The arm carries a felt pen over a turning paper tray. Datum: the top of its pedestal on the pivot's axis; x runs along the arm, z up.

- Pivot: an upright hole, 5.7 mm at the top, 19 deep and open below, narrowing 0.5° a side. The arm should lift out by hand and rock slightly, so that the pen rests on the paper.
- Link: it pushes the arm to and fro at x = 54, 8 mm in front of the centre line. Its eye is 4.3 mm wide and stands from z = 24 to 33.5. Force up to about 16 N.
- Pen holder: 22 mm long, with a way of 3.6 by 9.2 mm centred at z = 46.5. It must click in 1.25 mm steps with its middle from x = 114 to 149, and go no further in.
- Tray: its corners sweep a radius of 65.5 mm about an axis 135.5 mm from the pivot, with the rim at z = 24.

Yearly quantity: 50,000.

The tray decides the shape. Its corners come within 70 mm of the pivot at z = 24, so the arm runs out low as a beam and then climbs a neck to the bar at 46.5.

Pivot, post, beam, neck and bar all lie in one upright plane. The arm can therefore lie flat in a simple ABS injection mould, and only the link's pin needs a slide. Triangular pockets in both faces thin the 7.4 mm post and neck and the 4.4 mm beam, and leave ribs between.

The pivot pin is 5.5 mm thick and tapers like its hole. Its 0.2 mm of play over 19 mm lets the pen rise or fall by about 1.2 mm, so no hinge is needed.

The link turns on a 4.1 mm pin on a shelf at z = 24. The bar is 3.4 by 9 mm with teeth 0.5 mm deep at 1.25 mm pitch. A lug behind it at x = 103 stops the holder.

The model, in CadQuery:

```python
"""Arm."""

import cadquery as cq
from math import radians, tan

DRAFT = 1
SLEEVE_L, COLLAR_H = 19, 0.4
PIVOT_D, PIVOT_L, PIVOT_DRAFT = 5.5, SLEEVE_L + 1, 0.5  # pivot and sleeve taper alike
FOOT_W, FOOT_H, POST_T, BEAM_T, BAR_T, TRUSS_RIB = 16, 3, 7.4, 4.4, 3.4, 0.9
ELBOW, KNEE, CROWN, ARM_HOLES = (6.5, 26.5), (64, 26.5), (72, 46.5), (4.2, 5, 3.8)
POST = ((-3.5, 3), (6.5, 3), (10.2, 18), (10.8, 26.5), (2.2, 26.5), (2.1, 22))
POST_TRUSS = ((5.6, 3.4), (-2.4, 3.4), (6.9, 9.6), (0.2, 12.6), (8.8, 17), (3, 21.6), (9.6, 21.6))
NECK = ((67.8, 23.3), (76.4, 33.5), (76.4, 46.5), (67.6, 46.5), (67.6, 36.5), (60.4, 30))
NECK_TRUSS = ((65.2, 32.6), (69.4, 27.4), (68.6, 35.9), (75.3, 34.2), (68.6, 42.4), (75.3, 42.4))
BEAM_H, BEAM_BAYS, BEAM_TRUSS = 9.6, 8, (11.5, 49.5)
BELLOWS_D, BELLOWS_FOLDS, ARM_COLLAR, ARM_COLLAR_D = 7.2, 7, (84, 88), 10
BAR_H, BAR_END, BAR_WINDOWS = 9, 161, ((89.5, 94), (95, 117), (118, 158))
TOOTH_PITCH, TOOTH_H, TEETH_FROM, TEETH = 1.25, 0.5, 96.55, 51
ARM_PIN, ARM_PIN_D, SHELF_TOP, ARM_PIN_H = cq.Vector(54, -8), 4, 24, 10.3
HOLDER_AT = 117.8
HOLDER_IN = -3 * TOOTH_PITCH
HOLDER_STOP = (2, 7, 1.5)  # length, height and projection of a lug behind the bar
HOLDER_L = 22


def post(x, y, d, z0, z1, draft, lead):
    """A round post from z0 to z1, narrowing by the draft, with a lead-in at its tip."""
    tip, way = d / 2 - abs(z1 - z0) * tan(radians(draft)), 1 if z1 > z0 else -1
    profile = [(0, z0), (d / 2, z0), (tip, z1 - way * lead), (tip - lead, z1), (0, z1)]
    return cq.Workplane("XZ", origin=(x, y, 0)).polyline(profile).close().revolve(360, (0, 0, 0), (0, 1, 0))


def pockets(x0, x1, z0, z1, thickness, depth, r):
    """Rounded rectangular pockets in the front and back faces."""
    return (
        cq.Workplane("XZ", origin=((x0 + x1) / 2, -thickness / 2, (z0 + z1) / 2))
        .rect(x1 - x0, z1 - z0)
        .extrude(-depth)
        .edges("|Y")
        .fillet(r)
        .mirror("XZ", union=True)
    )


def mirrored(points):
    """An outline that is symmetric about x = 0, from its right half."""
    return [*points, *((-x, y) for x, y in points[::-1] if x)]


def truss(body, points, thickness, depth):
    """Triangular pockets in both faces; the points go to and fro between the two chords."""
    for triangle in zip(points, points[1:], points[2:]):
        pocket = (
            cq.Workplane("XZ", origin=(0, -thickness / 2, 0))
            .polyline(triangle)
            .close()
            .offset2D(-TRUSS_RIB / 2, "intersection")
            .extrude(-depth)
            .edges("|Y")
            .fillet(0.3)
        )
        body = body.cut(pocket.mirror("XZ", union=True))
    return body


axis_z, beam_z = CROWN[1], ELBOW[1] - 0.3

# Pivot and foot
arm = post(0, 0, PIVOT_D, 0, -PIVOT_L, PIVOT_DRAFT, lead=0.6)
arm = arm.cut(pockets(-1, 1, 2.5 - PIVOT_L, -4, PIVOT_D, 2, 0.8))  # cored
arm = arm.union(cq.Workplane("XY").circle((PIVOT_D + 3) / 2).extrude(COLLAR_H + 0.3))
slope = FOOT_W / 2 * tan(radians(DRAFT))
foot = (
    cq.Workplane("YZ")
    .polyline([
        (-FOOT_W / 2, COLLAR_H + slope),
        (0, COLLAR_H),
        (FOOT_W / 2, COLLAR_H + slope),
        (FOOT_W / 2, COLLAR_H + FOOT_H - slope),
        (0, COLLAR_H + FOOT_H),
        (-FOOT_W / 2, COLLAR_H + FOOT_H - slope),
    ])
    .close()
    .extrude(FOOT_W / 2, both=True)
    .edges("|Z")
    .fillet(5.5)
)
arm = arm.union(foot)

# Beam, post and neck
beam = (
    cq.Workplane("XZ", origin=((ELBOW[0] + KNEE[0]) / 2 - 1, 0, beam_z))
    .slot2D(KNEE[0] - ELBOW[0] - 2 + BEAM_H, BEAM_H)
    .extrude(BEAM_T / 2, both=True)
)
arm = arm.union(beam)
narrowing = POST_T / 2 * tan(radians(DRAFT))
for outline, ends in ((POST, ((ELBOW, 4.3),)), (NECK, ((KNEE, 5), (CROWN, 4.4)))):
    middle = cq.Wire.makePolygon([cq.Vector(x, 0, z) for x, z in outline], close=True)
    face = middle.offset2D(-narrowing, "intersection")[0]
    for y in (-1, 1):
        side = cq.Workplane(obj=cq.Solid.makeLoft([middle, face.translate(cq.Vector(0, y * POST_T / 2, 0))], True))
        for (x, z), r in ends:
            side = side.union(
                cq.Workplane(obj=cq.Solid.makeCone(r + 0.05, r + 0.05 - narrowing, POST_T / 2, cq.Vector(x, 0, z), cq.Vector(0, y, 0)))
            )
        arm = arm.union(side)
for (x, z), d in zip((ELBOW, KNEE, CROWN), ARM_HOLES):
    for y in (-1, 1):
        bore = cq.Solid.makeCone(d / 2, d / 2 - narrowing, POST_T / 2, cq.Vector(x, y * POST_T / 2, z), cq.Vector(0, -y, 0))
        arm = arm.cut(cq.Workplane(obj=bore))
step, chord = (BEAM_TRUSS[1] - BEAM_TRUSS[0]) / BEAM_BAYS, BEAM_H / 2 - 0.8
zigzag = [(BEAM_TRUSS[0] + k * step, beam_z + chord * (-1) ** k) for k in range(BEAM_BAYS + 1)]
arm = truss(arm, [(BEAM_TRUSS[0], beam_z - chord), *zigzag, (BEAM_TRUSS[1], beam_z - chord)], BEAM_T, 1.5)
arm = truss(arm, POST_TRUSS, POST_T, 2.8)
arm = truss(arm, NECK_TRUSS, POST_T, 2.8)

# Bellows and collar
start, r = NECK[2][0], BELLOWS_D / 2
fold = (ARM_COLLAR[0] - start) / BELLOWS_FOLDS
folds = [(start + k * fold / 2, r - 0.5 * (k % 2 == 0)) for k in range(2 * BELLOWS_FOLDS + 1)]
collar = [
    (ARM_COLLAR[0], ARM_COLLAR_D / 2 - 0.6),
    (ARM_COLLAR[0] + 0.6, ARM_COLLAR_D / 2),
    (ARM_COLLAR[1] - 0.6, ARM_COLLAR_D / 2),
    (ARM_COLLAR[1], ARM_COLLAR_D / 2 - 0.6),
]
bellows = (
    cq.Workplane("XY", origin=(0, 0, axis_z))
    .polyline([(start - 1.5, 0), (start - 1.5, r - 0.5), *folds, *collar, (ARM_COLLAR[1], 0)])
    .close()
    .revolve(360, (0, 0, 0), (1, 0, 0))
)
arm = arm.union(bellows)
x0, x1 = start + 0.5, ARM_COLLAR[1] - 1.3
core = (
    cq.Workplane("XZ", origin=((x0 + x1) / 2, ARM_COLLAR_D / 2, axis_z))
    .placeSketch(cq.Sketch().rect(x1 - x0, 3).vertices().fillet(1))
    .extrude(ARM_COLLAR_D / 2 + 1.2, taper=DRAFT)
)
arm = arm.cut(core)  # cored from behind

# Toothed bar
rack = [
    (ARM_COLLAR[1], BAR_H / 2),
    *((TEETH_FROM + k * TOOTH_PITCH / 2, BAR_H / 2 - TOOTH_H * (k % 2 == 0)) for k in range(1, 2 * TEETH)),
    (BAR_END - 0.6, BAR_H / 2),
    (BAR_END, BAR_H / 2 - 0.6),
]
bar = (
    cq.Workplane("XZ", origin=(0, 0, axis_z))
    .polyline([*rack, *((x, -z) for x, z in rack[::-1])])
    .close()
    .extrude(BAR_T / 2, both=True)
)
arm = arm.union(bar)
for x0, x1 in BAR_WINDOWS:
    arm = arm.cut(pockets(x0, x1, axis_z - 2.5, axis_z + 2.5, BAR_T, 0.7, 2.2 if x1 > 150 else 0.6))

# Stop behind the bar: further in, the holder would carry the pen into the tray's rim
stop, (length, height, projection) = HOLDER_AT + HOLDER_IN - HOLDER_L / 2, HOLDER_STOP
lug = (
    cq.Workplane("XY", origin=(stop - length, BAR_T / 2 - 0.8, axis_z - height / 2))
    .box(length, projection + 0.8, height, centered=False)
)
arm = arm.union(lug)

# Shelf and pin for the link
sole = beam_z - BEAM_H / 2 + 0.1
shelf = (
    cq.Workplane("XY", origin=(0, 0, sole))
    .polyline([(ARM_PIN.x + u, v) for u, v in mirrored([(3.9, ARM_PIN.y - 0.8), (5.3, 0)])])
    .close()
    .extrude(SHELF_TOP - sole)
    .union(cq.Workplane("XY", origin=(ARM_PIN.x, ARM_PIN.y, sole)).circle(4).extrude(SHELF_TOP - sole))
)
wedge = (
    cq.Workplane("YZ")
    .polyline([(0, sole), (0, SHELF_TOP), (-13, SHELF_TOP), (-13, sole + 0.4)])
    .close()
    .extrude(BAR_END)
)
arm = arm.union(shelf.intersect(wedge))
arm = arm.union(post(ARM_PIN.x, ARM_PIN.y, ARM_PIN_D + 0.1, SHELF_TOP, SHELF_TOP + ARM_PIN_H, 0.5, lead=0.6))
gusset = (
    cq.Workplane("XY", origin=(0, 0, SHELF_TOP))
    .polyline([(ARM_PIN.x + u, v) for u, v in mirrored([(2.8, -BEAM_T / 2 - 0.8), (3.6, -1)])])
    .close()
    .extrude(beam_z + BEAM_H / 2 - 0.3 - SHELF_TOP, taper=2)
)
arm = arm.union(gusset)

result = arm
```
